- This part holds the printing plate's bed at working height and forms the front of a welded steel frame.
- Datum: its front left lower corner, on the base plate.
- Deck surface 170 mm above the base; length 225 mm; depth 200 mm, up to a steel back plate.
- A steel end plate, 6 mm thick, closes each end from inside.
- The bed, 220 x 130 mm, is held by four M4 countersunk screws at x = 32 and 192, y = 44 and 104.
- The pad presses on the bed with up to 300 N.
- Ink and cleaner may run down the front.
- Needed: 400 a year.

One folded sheet can give front, deck and foot, with no seam where ink runs. It is 4 mm S235, laser cut and bent twice to a C that is open at the back. The bends are 4 mm inside, one thickness. A 30 mm flange at the bottom turns inward and gives the weld to the base its length.

Taken as a strip 200 mm wide over the 200 mm depth, the deck sees 300 x 200/4 = 15,000 N·mm, or 28 MPa. The end plates and the bed lower that further.

The bed's four M4 threads are tapped straight into the deck, four mm deep, which is enough for screws that only locate a bed pressed from above. Three plain 6 mm holes lie near the deck's back edge. The piece is powder coated with the frame, its threads masked.

CAD program (CadQuery, mm):

```python
"""Pedestal."""

import cadquery as cq

AXIS_Y = 82  # centre line of bed and pad, from the base plate's front edge; the pedestal starts PED_Y behind that edge
LIGHT = 4
M4 = 4
PED_L, PED_D, PED_H, PED_Y = 225, 200, 170, 8
PED_LIP = 30  # bottom flange
DECK_HOLES, DECK_HOLE_D = [(x, PED_D - 16) for x in (25, 111, 161)], 6
BED_X = 2
BED_L = 220
BED_HOLES = [(x, y) for x in (30, BED_L - 30) for y in (-30, 30)]
DECK_THREADS = [(BED_X + x, AXIS_Y - PED_Y + y) for x, y in BED_HOLES]

inner = LIGHT
outer = 2 * LIGHT

pedestal = (
    cq.Workplane("YZ")
    .moveTo(PED_LIP, 0)
    .lineTo(outer, 0)
    .tangentArcPoint((-outer, outer))
    .lineTo(0, PED_H - outer)
    .tangentArcPoint((outer, outer))
    .lineTo(PED_D, PED_H)
    .lineTo(PED_D, PED_H - LIGHT)
    .lineTo(LIGHT + inner, PED_H - LIGHT)
    .tangentArcPoint((-inner, -inner))
    .lineTo(LIGHT, LIGHT + inner)
    .tangentArcPoint((inner, -inner))
    .lineTo(PED_LIP, LIGHT)
    .close()
    .extrude(PED_L)
)

pedestal = (
    pedestal.faces(">Z")
    .workplane(origin=(0, 0, PED_H))
    .pushPoints(DECK_HOLES)
    .hole(DECK_HOLE_D, LIGHT)
    .faces(">Z")
    .workplane(origin=(0, 0, PED_H))
    .pushPoints(DECK_THREADS)
    .hole(M4, LIGHT)
)

result = pedestal
```
